To measure airspeed, an unmanned aircraft must sense the still pressure of the air beside its nose. Design the short inlet for this; it stands in a socket of 10.3 mm bore under the nose, with a 7 mm hole for the hose in its floor, and points forward. Distances are from the socket's floor. The skin slopes across the socket, so that a tube's flanks are in free air from about 42 mm onward, and nothing should stand further out than 60 mm. A brass hose nipple enters the inlet's rear end with a spigot 6.9 mm across and 6 mm long. The air arrives from ahead at up to 36 m/s, sometimes a little from one side. It is used in dry weather. Two a year.

Air must not blow in from the front, so the tube is closed there. Pressure enters through two 1 mm ports at 50 mm, 8 mm past the point where the flanks leave the skin. They face left and right: when the air comes slightly from one side, one port reads high and the other low, and the bore averages them.

I make it from drawn 10 mm bar in 6061, which fits the socket with a glue line and needs turning only at its ends. It is 60 mm long. A 7 mm bore from the rear takes the nipple's spigot and ends at 53 mm, 3 mm beyond the ports, which leaves 7 mm of solid front. The front is turned to a half ball of 5 mm radius. Both ports are drilled in one pass across the tube, so they lie exactly opposite each other.

The half ball takes the tube as far out as it may stand, and the ports lie 5 mm behind the rounding. A flat front at 57 mm with a 1 mm chamfer would be simpler, but too blunt. Air breaks away at such an edge, and the ports, only 7 mm or 0.7 diameters behind it, would sit in the suction there. They could read low by about half the dynamic pressure, 400 Pa at 36 m/s, which would show the airspeed some 20% too high. Even behind the half ball, this close to the nose the reading will be off by some amount, and has to be calibrated in flight.

The model, in build123d:

```python
"""Static tube. Shut in front; two side ports take the static pressure."""

from build123d import *

Y = Vector(0, 1, 0)
STATIC_D = 10
STATIC_X = (830, 890)
AIR_BORE = 7
STATIC_PORT_X = 880
STATIC_PORT_D = 1


def rod(at, along, d, length):
    return Solid.make_cylinder(d / 2, length, Plane(at, z_dir=along))


def turned(profile):
    with BuildPart() as part:
        with BuildSketch(Plane.XZ):
            Polygon(*profile, align=None)
        revolve(axis=Axis.Z)
    return part.part


STATIC_L, STATIC_DEPTH = STATIC_X[1] - STATIC_X[0], STATIC_PORT_X - STATIC_X[0] + 3
STATIC_ROUND = STATIC_L - STATIC_D / 2  # the half ball in front begins here
STATIC_TUBE = [(0, STATIC_DEPTH), (AIR_BORE / 2, STATIC_DEPTH), (AIR_BORE / 2, 0), (STATIC_D / 2 - 0.4, 0), (STATIC_D / 2, 0.4), (STATIC_D / 2, STATIC_ROUND), (0, STATIC_ROUND)]

with BuildPart() as part:
    add(turned(STATIC_TUBE))
    add(Solid.make_sphere(STATIC_D / 2, Plane((0, 0, STATIC_ROUND)), 0, 90))  # keeps the air attached as far as the ports
    add(rod((0, -STATIC_D, STATIC_PORT_X - STATIC_X[0]), Y, STATIC_PORT_D, 2 * STATIC_D), mode=Mode.SUBTRACT)

result = part.part
```
